Carries a bought drive wheel on the keyed end of its shaft, in an indoor robot.

- Datum: the shaft's shoulder, 22 mm in diameter.
- Shaft: 17 f7 from the datum, 25 mm long, with an M8 thread in its end. Its key is 5 mm wide and 20 mm long and stands 2 mm proud.
- A disc 28 mm in diameter under the M8 screw holds this part against the shoulder.
- Wheel: 32 mm pilot hole, four 6.6 mm holes on a 50 mm circle, web 8 mm thick. The web's inner face must lie 8 mm from the datum.
- Loads: 8 N m peak torque either way; 270 N on the tyre.
- Must come off for service.
- Quantity: two a year.

The wheel has to run true to the shaft, so pilot, flange face and bore are turned in one chucking. C45 steel suits the key and the threads.

The flange is 8 mm thick, which puts the wheel's web where it belongs, and 66 mm across to surround the screws. Four M6 threads go straight through it, so the wheel comes off from outside without nuts. At peak torque each screw sees 8/(4 × 0.025) = 80 N.

The pilot is 31.9 mm in diameter. The whole hub is 26 mm long, 1 mm more than the shaft's end, so the disc presses on the hub and not on the shaft.

A broached keyway, 5 mm wide and 2.3 mm deep, leaves 5 mm of wall under the pilot. The key carries 8/0.0085 = 940 N on 15 mm of straight flank, 2 mm high: 31 MPa. Chamfers of 0.5 mm at both ends ease fitting.

CAD program (build123d, mm):

```python
"""Wheel hub."""

from build123d import *

CHAMFER = 0.5
WHEEL_PCD = 50
BEARING_ID = 17
KEY_W = 5
KEY_RISE = 2.3
HUB_PILOT_D = 31.9
HUB_L = 26
HUB_FLANGE_D = 66
HUB_FLANGE_T = 8
LOW = (Align.CENTER, Align.CENTER, Align.MIN)
CUT = Mode.SUBTRACT
WHEEL_HOLES = list(PolarLocations(WHEEL_PCD / 2, 4, 45, rotate=False))

with BuildPart() as hub:
    Cylinder(HUB_FLANGE_D / 2, HUB_FLANGE_T, align=LOW)
    Cylinder(HUB_PILOT_D / 2, HUB_L, align=LOW)
    Hole(BEARING_ID / 2)
    rims = hub.edges().filter_by(GeomType.CIRCLE).group_by(Axis.Z)
    chamfer(rims[0] + rims[-1], CHAMFER)
    Box(BEARING_ID / 2 + KEY_RISE, KEY_W, HUB_L, align=(Align.MIN, Align.CENTER, Align.MIN), mode=CUT)
    with Locations(WHEEL_HOLES):
        Hole(3)

result = hub.part
```
